Bangles of up to 60 mm bore and 4 mm wall are threaded over the ends of this bar inside a mirror door, and must not slide off when the door swings. It mounts on the front face of a wooden block 72 mm wide, 18 high and 24 deep, which stands on a rail 30 high and 9 thick, centred at the same height; the block's face is 33 mm off the door's back, and the case lining lies 76 mm off it. Two 3.2 mm screw holes run through rail and block at mid-height, 15 mm to each side of the centre. The load is 50 N, possibly all at one end, and 20,000 are needed a year.

A bangle needs 34 mm on each side of the bar's centre. At 10 mm thick, the bar is centred 38 mm off the door, in the middle of the depth.

Level with the block, a large bangle would strike the rail. So a 72 mm wide tab is fixed to the block and the bar hangs below it, its top 9 mm under the block's centre. The bangle then passes the rail with about 4 mm to spare.

The bar is 260 mm long and 18 high, with horns 12 mm high at the ends to keep bangles on. With 50 N against one horn, the stress beside the tab is 50 x 82 / 540 = 7.6 MPa. It is routed from one oak board, grain lengthwise, with 4 mm corner radii. The tab is glued, and two 3 x 40 screws from behind enter pilots 7.5 mm deep.

The model, in OpenSCAD:

```openscad
// Bracelet bar. The origin is the centre of the tab's glued face; Y points up, and the bar's front is at Z = -10.

$fn = 96;

PILOT_D = 2.1;
BRACELET_L = 260;
BRACELET_H = 18;
BRACELET_T = 10;
HORN = 12;
HORN_R = 4;
BLOCK_L = 72;
BLOCK_PITCH = 30;
BAR_PILOT = 7.5;

eps = 0.01;

module bracelet_outline() {
    square([BLOCK_L, BRACELET_H], center = true);

    translate([0, -BRACELET_H])
        square([BRACELET_L, BRACELET_H], center = true);

    for (side = [-1, 1])
        translate([side * (BRACELET_L - HORN) / 2, (HORN - BRACELET_H) / 2])
            square(HORN, center = true);
}

// The bar hangs from a tab, below the block, so that a bangle has the cabinet's whole depth.
module bracelet_blank() {
    translate([0, 0, -BRACELET_T])
        linear_extrude(height = BRACELET_T)
            // outer corners
            offset(r = HORN_R) offset(delta = -HORN_R)
                // inner corners
                offset(r = -HORN_R) offset(delta = HORN_R)
                    bracelet_outline();
}

module pilots() {
    for (side = [-1, 1])
        translate([side * BLOCK_PITCH / 2, 0, -BAR_PILOT])
            cylinder(d = PILOT_D, h = BAR_PILOT + eps);
}

module bar() {
    difference() {
        bracelet_blank();
        pilots();
    }
}

bar();
```
